An engraver's belt returns round an idler at the rear end of its base rail, and this bracket carries the idler. Datum: x from the rail's centre line, y outward from the rail's end face, z from the table.

- Rail end: 30 wide, M3 threads at (x, z) = (−10.5, 15) and (10.5, 15).
- Idler: 18 across, 9.6 long with its shims, centred on x 0, on an M5 screw at y 10.5, z 26.7. The screw must move from y 9.5 to 14.5 to hook in and tension the belt. Allow a 1 mm washer beside it.
- Belt: 6 wide about x 0, between z 19.9 and 33.5, pulling 24 N toward the rail.
- Cover screws, 2.9 mm, pass at (−18.7, 17) and (2, 50.5). The covers clamp the bracket between faces at y 0 and y 2.
- Room inside the covers: x −23 to 26, z 6 to 56, y up to 24.
- 4,000 a year, assembled with hand tools.

The belt needs a window in the plate anyway, so I bend the idler's tab out of that same window. One laser-cut blank of 2 mm DC01, bent once and zinc-plated, does the job. The covers' gap fits the sheet's thickness.

The tab stands at x 5.8, which is half the idler's 9.6 mm plus the washer. It holds the screw on one side only, so the idler and belt slip on from the other. The pull acts 6.8 mm from the tab's middle: 24 x 6.8 = 163 N mm. Beside the 5.3 mm slot the 12 mm tab has 6.7 mm left, or 6.7 x 2² / 6 = 4.5 mm³, so the stress is 37 MPa. Mild steel takes that easily, and a second tab would only get in the belt's way.

The slot gives the full 5 mm of adjustment. The pull presses the plate against the rail's end, so the two M3 screws hardly work.

CAD program (FreeCAD, mm):

```python
"""Y idler bracket. Here y 0 is the plate's outer face, 2 mm out from the rail's end face; x and z are the brief's."""

import math

import FreeCAD as App
import Part
from FreeCAD import Vector

SHEET, BEND_R = 2, 2  # brackets
M3_CLEAR = 3.4
M5_CLEAR = 5.1
M5_WASHER = 1
IDLER_SLACK, IDLER_PULL = 1, 4  # the screw's travel in its slot, from its place as set: toward the rail to hook the belt in, and away from it to tension
IDLER_W = 8.6
IDLER_SHIM = 0.5
IDLER_L = IDLER_W + 2 * IDLER_SHIM
Y_BELT_Z = 26.7
BASE_PORTS = [(-10.5, 15), (10.5, 15), (10.5, 22.5)]  # the first two serve the rear, the last two the front
REAR_SEAM = 156.5
SET_BACK = 5  # idler brackets inside their collars
Y_IDLER = 160
REAR_SCREWS = [((-18.7, 17), (-24, 17)), ((2, 50.5), (2, 57))]


def outline(corners, r=0):
    """A polygon with one radius for all corners, or one for each."""
    points = [Vector(x, y, 0) for x, y in corners]
    radii = r if isinstance(r, tuple) else [r] * len(points)
    bends = []
    for i, (corner, radius) in enumerate(zip(points, radii)):
        back = (points[i - 1] - corner).normalize()
        ahead = (points[(i + 1) % len(points)] - corner).normalize()
        half = back.getAngle(ahead) / 2
        inward = (back + ahead).normalize()
        start = corner + back * (radius / math.tan(half))
        middle = corner + inward * (radius / math.sin(half) - radius)
        end = corner + ahead * (radius / math.tan(half))
        bends.append((start, middle, end))
    edges = []
    for i, (start, middle, end) in enumerate(bends):
        edges.append(Part.makeLine(bends[i - 1][2], start))
        if radii[i]:
            edges.append(Part.Arc(start, middle, end).toShape())
    return Part.Face(Part.Wire(edges))


def rect(box, r=0):
    return outline([(box[0], box[2]), (box[1], box[2]), (box[1], box[3]), (box[0], box[3])], r)


def prism(axis, section, start, end):
    """A section extruded along X, Y or Z."""
    way, turn = {
        "X": (Vector(1, 0, 0), App.Rotation(Vector(1, 1, 1), 120)),
        "Y": (Vector(0, 1, 0), App.Rotation(Vector(1, 0, 0), 90)),
        "Z": (Vector(0, 0, 1), App.Rotation()),
    }[axis]
    placed = section.transformed(App.Placement(way * start, turn).toMatrix())
    return placed.extrude(way * (end - start))


def bend(centre, toward, r=BEND_R, t=SHEET):
    """The section of a right-angled bend, in the quadrant given by two signs."""
    c = Vector(*centre, 0)
    along_x, along_y = Vector(toward[0], 0, 0), Vector(0, toward[1], 0)
    diagonal = (along_x + along_y).normalize()
    outer = Part.Arc(c + along_x * (r + t), c + diagonal * (r + t), c + along_y * (r + t)).toShape()
    inner = Part.Arc(c + along_y * r, c + diagonal * r, c + along_x * r).toShape()
    return Part.Face(Part.Wire([
        outer,
        Part.makeLine(c + along_y * (r + t), c + along_y * r),
        inner,
        Part.makeLine(c + along_x * r, c + along_x * (r + t)),
    ]))


def idler_slot(x, y):
    """The slot for an idler's axle, about its place as set."""
    r = (M5_CLEAR + 0.2) / 2
    low, high = x - IDLER_SLACK, x + IDLER_PULL
    return Part.Face(Part.Wire([
        Part.makeLine(Vector(low, y - r, 0), Vector(high, y - r, 0)),
        Part.Arc(Vector(high, y - r, 0), Vector(high + r, y, 0), Vector(high, y + r, 0)).toShape(),
        Part.makeLine(Vector(high, y + r, 0), Vector(low, y + r, 0)),
        Part.Arc(Vector(low, y + r, 0), Vector(low - r, y, 0), Vector(low, y - r, 0)).toShape(),
    ]))


tab = IDLER_L / 2 + M5_WASHER
knee, axle = tab + SHEET + BEND_R, Y_IDLER - REAR_SEAM + SET_BACK

plate = prism("Y", outline([(-22.4, 8), (16, 8), (16, 38), (10, 44), (10, 55), (-2, 55), (-22.4, 34)], 2), -SHEET, 0)
plate = plate.cut(prism("Y", rect((-12.5, knee + 1, Y_BELT_Z - 8, Y_BELT_Z + 8), 0.9), -SHEET, 0))  # the belt's window, from which the tab is bent
plate = plate.fuse(prism("Y", rect((knee, knee + 2, Y_BELT_Z - 6, Y_BELT_Z + 6)), -SHEET, 0))
for x, z in [*BASE_PORTS[:2], *[at for at, _ in REAR_SCREWS]]:
    plate = plate.cut(Part.makeCylinder(M3_CLEAR / 2, SHEET + 2, Vector(x, -SHEET - 1, z), Vector(0, 1, 0)))

corner = prism("Z", bend((knee, BEND_R), (-1, -1)), Y_BELT_Z - 6, Y_BELT_Z + 6)

ear = prism("X", rect((BEND_R, axle + IDLER_PULL + 5.5, Y_BELT_Z - 6, Y_BELT_Z + 6), (0, 4, 4, 0)), tab, tab + SHEET)
ear = ear.cut(prism("X", idler_slot(axle, Y_BELT_Z), tab - 1, tab + SHEET + 1))

result = plate.multiFuse([corner, ear]).removeSplitter()
Part.show(result)
```
